This part closes the rear of a small air cylinder for good, and is the stop on which the returning piston lands. All positions are distances ahead of the housing's rear face.

- Housing bore: 6.4 mm as far back as 1.7, then a cone of 30° a side to 7.0 mm at 1.2, and 7.0 mm from there. The aluminium rim may be formed after fitting.
- The piston's flat rear face, 4.35 mm across, must come to rest at 3.3.
- Supply air enters through the bore's wall between 3.4 and 2.8. It must reach the piston at rest and start it at 2.5 bar against 1.9 N of spring; the cylinder's bore is 6 mm.
- Seal: a nitrile O-ring, 5 × 0.8 mm, behind the air inlet.
- Loads: 8 bar, and landing blows of up to 900 N.
- Nothing may stand out behind the housing.

We need 5,000 a year.

Every feature is round, so the cover is turned from 6061-T6 bar.

A boss 3 mm across and 0.3 mm high meets the piston. The air still reaches 28.3 − 7.1 = 21 mm², which gives 5.3 N at 2.5 bar, well over the spring. The worst blow puts 900 N / 7.1 mm² = 127 MPa on the boss, which this alloy bears.

The nose is 6 mm across, so air passes round it. Behind it a groove, 5.15 mm across and 1 mm wide, squeezes the O-ring by 22% in the 6.4 mm bore. The groove starts 0.2 mm behind the air inlet.

A cone then rests on the housing's own cone and fixes the depth. The 7.02 mm land behind it is a press fit. The rear edge has a 0.35 mm chamfer, over which the housing's rim is swaged. The cover ends 0.15 mm inside the rear face, so nothing stands out.

CAD program (CadQuery, mm):

```python
"""Rear cover. Origin: the middle of the nose's front face; the boss points to -z."""

from math import radians, tan
import cadquery as cq

LEAD_ANGLE = 30
LENGTH = 26
FRONT_WALL = 0.8  # this and the next six lengths add up to the place of the resting piston's rear face, from the housing's front
BUSH_L = 2
FLANGE_L = 0.3
SEAL_GROOVE_W = 1.5
BACK_L = 0.5
RING_L = 0.8
SPRING_FITTED = 16.8
RELIEF_D = 6.4  # the housing's bore round the nose; it also seats the O-ring
COVER_SEAT_D = 7  # wider than the O-ring
COVER_PRESS, COVER_CHAMFER, COVER_SUNK = 0.02, 0.35, 0.15
COVER_NOSE_D, COVER_NOSE_L, COVER_EDGE = 6, 0.4, 0.1
BOSS_D, BOSS_L = 3, 0.3  # lets the air behind the piston
ORING_GROOVE_D, ORING_GROOVE_W = 5.15, 1  # squeezes it by a fifth
ORING_SEAT_L = 0.9  # of the groove's width lies in the relief, the rest under the cone


def lead_length(small, large):
    """The length of a lead-in cone between two diameters."""
    return (large - small) / 2 / tan(radians(LEAD_ANGLE))


SPRING_Y = FRONT_WALL + BUSH_L
PISTON_Y = SPRING_Y + SPRING_FITTED
RING_Y = PISTON_Y + FLANGE_L
SEAL_Y = RING_Y + RING_L
BACK_Y = SEAL_Y + SEAL_GROOVE_W
BOSS_Y = BACK_Y + BACK_L
COVER_Y = BOSS_Y + BOSS_L
CONE_Y = COVER_Y + COVER_NOSE_L + ORING_SEAT_L
COVER_L = LENGTH - COVER_SUNK - COVER_Y


def half_section(points):
    """The outline that a round feature is revolved from: (radius, place along the axis)."""
    return cq.Workplane("XZ").polyline(points).close()


nose, land = COVER_NOSE_D / 2, (COVER_SEAT_D + COVER_PRESS) / 2
groove_end, cone = COVER_NOSE_L + ORING_GROOVE_W, CONE_Y - COVER_Y
cover = half_section([
    (0, -BOSS_L), (BOSS_D / 2, -BOSS_L), (BOSS_D / 2, 0), (nose - COVER_EDGE, 0), (nose, COVER_EDGE), (nose, COVER_NOSE_L),
    (ORING_GROOVE_D / 2, COVER_NOSE_L), (ORING_GROOVE_D / 2, groove_end),
    (RELIEF_D / 2 + (groove_end - cone) * tan(radians(LEAD_ANGLE)), groove_end), (land, cone + lead_length(RELIEF_D, 2 * land)),
    (land, COVER_L - COVER_CHAMFER), (land - COVER_CHAMFER, COVER_L), (0, COVER_L),
]).revolve(360, (0, 0, 0), (0, 1, 0))

result = cover
```
